The wrapper's gantry stands on two pairs of legs. We need a bar that joins the legs of a pair, low down and again near 2.2 m, so that they act as one frame.

Take the middle of the bar as datum. It is welded at each end to a plate 80 mm wide and 210 mm high, whose inner faces lie 863 mm either side. Each plate takes four M10 hex screws from the bar's side, at 23 mm left and right and 87 mm up and down. A spanner must reach them.

The machine's arm sweeps past 135 mm inward of the datum. Starting, stopping and imbalance push a pair of legs back and forth with up to 0.65 kN, 3.3 m above the floor. Indoors, dusty. 160 a year.

The worst case is 0.65 kN x 3.3 m = 2.1 kN m. Even if one end of one bar took all of it, the bar should stay well inside its strength, so it needs depth in the upright direction.

I use mild steel tube, 120 mm high, 60 wide and 4 thick. Its section modulus is about 40,000 mm³, which gives some 53 MPa. A flat bar as deep would twist and buckle more easily.

The screws set the height. They sit within the tube's width, so their heads must lie above and below it. At 120 mm the tube leaves 27 mm from its face to each screw's centre, enough for a spanner. Its inner side stands 105 mm clear of the arm's sweep.

The tube is sawn square to 1,726 mm, the distance between the plates. It has no holes: all fastening is in the end plates, so the saw finishes it.

CAD program (CadQuery, mm):

```python
"""Tie, about its middle. z runs along the bar, and y points up when it is fitted."""

import cadquery as cq

GANTRY_Y = 2050
LEG = 140
LEG_Y = (GANTRY_Y - LEG) / 2
TIE_H = 120
TIE_W = 60
TIE_WALL = 4
TIE_PLATE = (80, 210, 10)
TIE_PAD_T = 12
TIE_L = 2 * (LEG_Y - LEG / 2 - TIE_PAD_T - TIE_PLATE[2])


def tube(w, h, wall, length):
    """Cold-formed hollow section about z."""
    outer = cq.Workplane("XY").box(w, h, length).edges("|Z").fillet(2 * wall)
    bore = cq.Workplane("XY").box(w - 2 * wall, h - 2 * wall, length + 2).edges("|Z").fillet(wall)
    return outer.cut(bore)


result = tube(TIE_W, TIE_H, TIE_WALL, TIE_L)
```
